Each oil manifold of a radiator is a length of welded steel pipe, 88.9 mm outside with a 3.2 mm wall. Its far end has to be shut for good.

- The nominal bore is 82.5 mm, but pipe within its standard can be as tight as 81.5 mm. The inner seam is dressed flush at the end.
- The closure goes inside the bore and is welded from the open end.
- The nearest oil slot begins 22 mm in from the pipe's end.
- Oil at 105 °C and 0.3 bar in service; air at 2.5 bar in test.
- It must be leak-tight without a gasket.
- 12,000 are needed a year.

A plain flat disc does this. It is blanked from DC01 strip in one stroke, which suits 12,000 a year, and DC01 welds readily to the pipe.

The diameter is 81 mm, so it still enters the tightest bore of 81.5 mm. In a nominal bore it has 0.75 mm all round when centred, which a fillet weld bridges.

The thickness is 3 mm, close to the pipe's 3.2 mm wall, so both sides of the joint take the heat alike. As a disc supported at its rim, it sees 1.24 x 0.25 x 40.5² / 3² = 56 MPa at the test pressure and a fraction of that in service. A dished cover would save nothing here and would need a forming die. The edge is left square, which gives the fillet a clean corner against the bore.

The model, in build123d:

```python
"""End cover."""

from build123d import *

COVER_D = 81  # it enters the smallest bore of IS 1239 pipe, whose seam is dressed flush there
COVER_T = 3
UP = (Align.CENTER, Align.CENTER, Align.MIN)

with BuildPart() as cover:
    Cylinder(COVER_D / 2, COVER_T, align=UP)

result = cover.part
```
